A wheeled site machine rests at the front on two swivel castors, and this part joins each castor to the arm that carries it; 600 are needed a year. Take the castor's vertical stem axis, at its mounting face, as datum. The stem is M12 and 20 mm long, above a round head 46 mm across, and the wheel trails by 32 mm. The arm ends square against the part's inner side, 25 mm from the axis. It is 15 mm wide and 26 mm high, with its middle 2.5 mm behind the axis and its underside 2.4 mm above the mounting face. Behind the arm, the machine's side rail runs 27 mm from the axis. On rough, wet floors one castor may carry the whole machine, 540 N.

The castor needs a flat seat, room for a nut above it and a side face to weld the arm to. A short length of rectangular tube gives all three with one saw cut at each end and one hole, so I take 50 × 30 × 2 mm tube in S235, 100 mm long.

The 13 mm hole goes through the lower wall only, in the middle. The nut and a spanner go in through the open ends. A 14.4 mm lock nut on the 2 mm wall takes 16.4 mm of the 20 mm stem, so its locking ring is fully engaged.

The trail puts 540 N × 32 mm = 17 N m into the lower wall round the stem, and the castor's 46 mm head spreads that over nearly the tube's full width. The side wall is 25 mm from the axis, which meets the arm and leaves 2 mm to the side rail. The part is powder-coated after welding.

CAD program (OpenSCAD, mm):

```openscad
// Outrigger.
//
// The origin is the tube's middle, on the castor's stem axis and 15 above its mounting face.
// x runs across the tube, y up and z along it, so NEAR points down here.

$fn = 96;

CLEAR = 13;  // clearance hole for the castor's 12 stem
RAIL_W = 50;
RAIL_H = 30;
OUTRIGGER_L = 100;
OUTRIGGER_WALL = 2;
eps = 0.01;

module rounded_rectangle(w, h, r) {
    offset(r = r)
        square([w - 2 * r, h - 2 * r], center = true);
}

module tube_section(w, h, wall) {
    difference() {
        rounded_rectangle(w, h, wall + 0.5);
        rounded_rectangle(w - 2 * wall, h - 2 * wall, 0.5);
    }
}

difference() {
    linear_extrude(height = OUTRIGGER_L, center = true)
        tube_section(RAIL_W, RAIL_H, OUTRIGGER_WALL);

    translate([0, -RAIL_H / 2 - eps, 0])
        rotate([-90, 0, 0])
            cylinder(d = CLEAR, h = RAIL_H / 2 + eps);
}
```
